The sealing pane of an oven door floats on two sliding pieces, above and below it, each of which moves 4.5 mm square to the door on two steel pins of 9.92 mm diameter, set 44 mm apart in a bar. From the bar's face, the pins' 13 mm heads stop the slide at 24.5 mm; in that position a spring midway between the pins, 12 mm in diameter, must be 30 mm long, and the pane's upright pivot, 7.94 mm in diameter with 14 mm washers, must lie on the centre line at 39.5 mm. The piece passes through a panel opening of 62 × 18 mm, takes up to 250 N from the spring and, below the pane, 175 N of weight along the pivot, works unlubricated in the warmth of a 250 °C oven, and is needed 600 times a year.

Brass runs on steel pins without grease and without seizing, and C360 mills fast. For 600 a year, milling needs no mould or die.

The body is 60 × 20 × 16 mm. Its 20 mm depth guides it on the pins and leaves the 4.5 mm of travel between bar and pin heads. One pin runs in a 10.2 mm hole, the other in a slot 1 mm longer, so small errors in the pins' pitch don't jam it.

At the front stop the body stands only 4.5 mm off the bar, yet the spring needs 30 mm. A 13 mm pocket, 25.5 mm deep, makes up the rest. It leaves 1.5 mm of brass above and below, and 5.5 mm before the pivot's bore.

An 18 mm wide nose carries that reamed 8 mm bore and gives the 14 mm washers a full seat. At its root the pane's weight causes about 175 × 15 / 593 mm³ = 4.4 MPa. A 6 mm radius blends it into the body.

The model, in FreeCAD:

```python
"""Yoke. Slides on two pins against one spring, and carries a trunnion of the pane in its nose.

z = 0 is the back of the body, which stands 4.5 mm off the bar's face when the pins' heads stop it; z points to the pane, and y is upright.
"""

import math

import FreeCAD as App
import Part
from FreeCAD import Vector

T = 1.52  # thickness of the sheet for housing, door and racks
LEAD_IN = 0.3  # chamfer at the mouth of a reamed hole
GASKET_H = 18
DOOR_FRONT = -75
SKIN_Y = DOOR_FRONT + T
PANE_T = 19
FLOAT, LATCHED = 4.5, 3  # the pane's travel on its springs, and how much of it the latch takes up
PANE_Y = LATCHED - GASKET_H - PANE_T / 2
TRUNNION_D = 8
YOKE_W, YOKE_H, YOKE_D, YOKE_NOSE = 60, 16, 20, 18
GUIDE_X = 22
GUIDE_HOLE, GUIDE_TRAVEL = 10.2, 1  # one pin runs in a hole and the other in a slot, so that their pitch and lean may stray
MOUNT_BAR = (730, 25.4, 9.525)
MOUNT_Y = SKIN_Y + MOUNT_BAR[2]
SPRING_FITTED = 30
SPRING_POCKET, YOKE_EYE = (13, SPRING_FITTED - FLOAT), PANE_Y - MOUNT_Y - FLOAT
Y, Z = Vector(0, 1, 0), Vector(0, 0, 1)


def outline(corners):
    """A face in the XZ plane through corners (u, v, radius)."""
    points = [Vector(u, 0, v) for u, v, radius in corners]
    arcs = []
    for i, (u, v, radius) in enumerate(corners):
        corner = points[i]
        back = (points[i - 1] - corner).normalize()
        ahead = (points[(i + 1) % len(points)] - corner).normalize()
        angle = back.getAngle(ahead) / 2
        reach = radius / math.tan(angle)
        middle = corner + (back + ahead).normalize() * (radius / math.sin(angle) - radius)
        arcs.append((corner + back * reach, middle, corner + ahead * reach))
    edges = []
    for i, (start, middle, end) in enumerate(arcs):
        edges.append(Part.LineSegment(arcs[i - 1][2], start).toShape())
        edges.append(Part.Arc(start, middle, end).toShape())
    return Part.Face(Part.Wire(edges))


def drill(point, into, d, depth):
    """A hole from point along into."""
    return Part.makeCylinder(d / 2, depth, point, into)


def mouth(point, into, d, lead_in=LEAD_IN):
    """The chamfer at the mouth of a reamed hole."""
    return Part.makeCone(d / 2 + lead_in, d / 2 - lead_in, 2 * lead_in, point, into)


def slot(x, travel, d):
    """A face in the XY plane, centred on x, for a pin hole of d that is longer by travel."""
    left, right, r = x - travel / 2, x + travel / 2, d / 2
    return Part.Face(Part.Wire([
        Part.LineSegment(Vector(left, -r, 0), Vector(right, -r, 0)).toShape(),
        Part.Arc(Vector(right, -r, 0), Vector(right + r, 0, 0), Vector(right, r, 0)).toShape(),
        Part.LineSegment(Vector(right, r, 0), Vector(left, r, 0)).toShape(),
        Part.Arc(Vector(left, r, 0), Vector(left - r, 0, 0), Vector(left, -r, 0)).toShape(),
    ]))


def yoke_outline():
    half = YOKE_NOSE / 2
    side = [(YOKE_W / 2, 0, 1), (YOKE_W / 2, YOKE_D, 1), (half, YOKE_D, 6), (half, YOKE_EYE + half, half - 0.5)]
    return outline(side + [(-u, v, r) for u, v, r in side[::-1]])


guide = Vector(-GUIDE_X, 0, 0)
front, back = [Vector(0, s * YOKE_H / 2, YOKE_EYE) for s in (-1, 1)]

yoke = yoke_outline().translated(Y * (-YOKE_H / 2)).extrude(Y * YOKE_H)
yoke = yoke.cut([
    drill(guide, Z, GUIDE_HOLE, YOKE_D),
    slot(GUIDE_X, GUIDE_TRAVEL, GUIDE_HOLE).extrude(Z * YOKE_D),
    drill(Vector(0, 0, 0), Z, *SPRING_POCKET),
    drill(front, Y, TRUNNION_D, YOKE_H),
])
yoke = yoke.cut([
    mouth(guide, Z, GUIDE_HOLE),
    mouth(front, Y, TRUNNION_D),
    mouth(back, Y * -1, TRUNNION_D),
])

result = yoke.removeSplitter()
Part.show(result)
```
